- Frames the lift-off window on a drone's back, holds its pane and covers the foam seal.
- Datum: middle plane x = 0, y forward from the tail. The back is a half ellipse about a centre line; half width x height is 181 x 244 at y = 700, 171 x 280 at 988, 140 x 247 at 1225, 110 x 195 at 1311.
- Hatch in the back: y = 717 to 1251, half width 109 aft and 102 forward, ends nearly round.
- Pane: 1 mm polycarbonate, y = 729 to 1243, half width 100 aft and 92 forward. Its outer face lies 0.8 above the back. It is bonded from below, with at least 10 mm of lap.
- Foam tape lies 1.5 to 7.5 mm outside the hatch edge and must be squeezed to 1 mm.
- Quarter-turn latch on the middle line at y = 1232: 10 mm barrel, 15 mm head.
- At the aft end a tongue, 72 mm wide, is bonded under the pane and hooks 6 mm under the hatch's edge. Tongue and latch hold the cover down.
- Suction at 15 m/s: about 17 N over the whole cover. Rain and sun.
- 50 a year.

This is a thin ring with the fuselage's double curve. At 50 a year a plug and a router are enough, so I form it from 1.5 mm ABS. The draw leaves about 1 mm. Bare ABS turns brittle in the sun, so the rim is painted outside.

Its inner face stands 1 mm off the back, which sets the seal's squeeze. It also leaves 0.2 mm for glue above the pane.

The outline runs 9 to 10 mm outside the hatch, so it hides the tape with at least 1.5 mm to spare. The window opening laps the pane by 11 to 13 mm along the sides and at the aft end.

At the front the lap grows to 43 mm, because the latch needs solid sheet under its 15 mm head. Its hole is 10.2 mm. The latch therefore clamps rim and pane together, and its pull doesn't rest on the glue alone.

The model, in FreeCAD:

```python
"""Canopy rim. x and y are as in the brief; z = 0 lies 30 above the centre line of the back's ellipses."""

import math
import FreeCAD as App
import Part
from FreeCAD import Vector

HULL_SINK = 30  # how far the ellipses' centre line lies under z = 0
HULL_ROWS = ((3, 14, 10), (31, 58, 40), (89, 102, 73), (175, 138, 108), (284, 163, 143), (412, 176, 178), (553, 181, 212), (700, 181, 244),
             (847, 178, 268), (988, 171, 280), (1116, 160, 275), (1225, 140, 247), (1311, 110, 195), (1369, 69, 123), (1399, 12, 22))  # y, half width, height
RIM_PLAN = ((121, 707, 116), (109, 1261, 100))  # half outlines: x, y, corner radius
WINDOW_PLAN = ((92, 742, 88), (78, 1200, 70))
RIM_WALL = 1
SEAL_GAP = 1
LATCH_Y = 1232
LATCH_BARREL = 10


def rounded(corners):
    """A face through corners (x, y, radius)."""
    spots, arcs, ends = [Vector(x, y, 0) for x, y, r in corners], [], []
    for k, p in enumerate(spots):
        a, b = (spots[k - 1] - p).normalize(), (spots[(k + 1) % len(spots)] - p).normalize()
        r, half = corners[k][2], a.getAngle(b) / 2
        ends.append((p + a * (r / math.tan(half)), p + b * (r / math.tan(half))))
        middle = p + (a + b).normalize() * (r / math.sin(half) - r)
        arcs.append(Part.Arc(ends[-1][0], middle, ends[-1][1]).toShape())
    edges = []
    for k, arc in enumerate(arcs):
        edges += [Part.makeLine(ends[k - 1][1], ends[k][0]), arc]
    return Part.Face(Part.Wire(edges))


def symmetric(half):
    return rounded([*half, *((-x, y, r) for x, y, r in reversed(half))])


def half_ellipse(a, h, y, sink):
    """A cubic spline through nine points of a half ellipse, from +x over the top to -x."""
    step = math.pi / 8
    r = 3 / (2 + math.cos(step))
    rise = r * math.sin(step) / 3
    unit = [(1, 0), (1, rise)]
    unit += [(r * math.cos(i * step), r * math.sin(i * step)) for i in range(1, 8)]
    unit += [(-1, rise), (-1, 0)]
    curve = Part.BSplineCurve()
    curve.buildFromPolesMultsKnots([Vector(a * u, y, h * v - sink) for u, v in unit],
                                   [4, 1, 1, 1, 1, 1, 1, 1, 4], [float(i) for i in range(9)], False, 3)
    return curve.toShape()


def arched(rows, wall=0.0, sink=0):
    """Half ellipses lofted along y through rows (y, half width, height); with a wall, the room inside."""
    sections = []
    for k, (y, *axes) in enumerate(rows):
        before, after = rows[max(k - 1, 0)], rows[min(k + 1, len(rows) - 1)]
        slopes = [math.atan2(after[i] - before[i], after[0] - before[0]) for i in (1, 2)]
        shift = wall * math.sin(sum(slopes) / 2)
        a, h = (v - (wall - shift * math.sin(s)) / math.cos(s) for v, s in zip(axes, slopes))
        arch = half_ellipse(a, h, y + shift, sink)
        base = Part.makeLine(Vector(-a, y + shift, -sink), Vector(a, y + shift, -sink))
        sections.append(Part.Wire([arch, base]))
    return Part.makeLoft(sections, True, False, False, 8)


def dome(wall=0.0):
    return arched(HULL_ROWS, wall, HULL_SINK)


def on_crown(y):
    """A point on the fuselage's back and the upward normal of the skin there."""
    hull = dome()
    inside = hull.common(Part.makeLine(Vector(0, y, 0), Vector(0, y, 400)))
    spot = max((v.Point for v in inside.Vertexes), key=lambda p: p.z)
    skin = max(hull.Faces, key=lambda f: f.Area)
    normal = skin.normalAt(*skin.Surface.parameter(spot))
    return spot, normal if normal.z > 0 else normal * -1


def latch_hole():
    spot, normal = on_crown(LATCH_Y)
    return Part.makeCylinder((LATCH_BARREL + 0.2) / 2, 10, spot + normal * 3, normal * -1)


rim = symmetric(RIM_PLAN).extrude(Vector(0, 0, 300))
rim = rim.cut(symmetric(WINDOW_PLAN).extrude(Vector(0, 0, 300)))
rim = rim.common(dome(-SEAL_GAP - RIM_WALL))
rim = rim.cut(dome(-SEAL_GAP))
rim = rim.cut(latch_hole())

result = rim
Part.show(result)
```
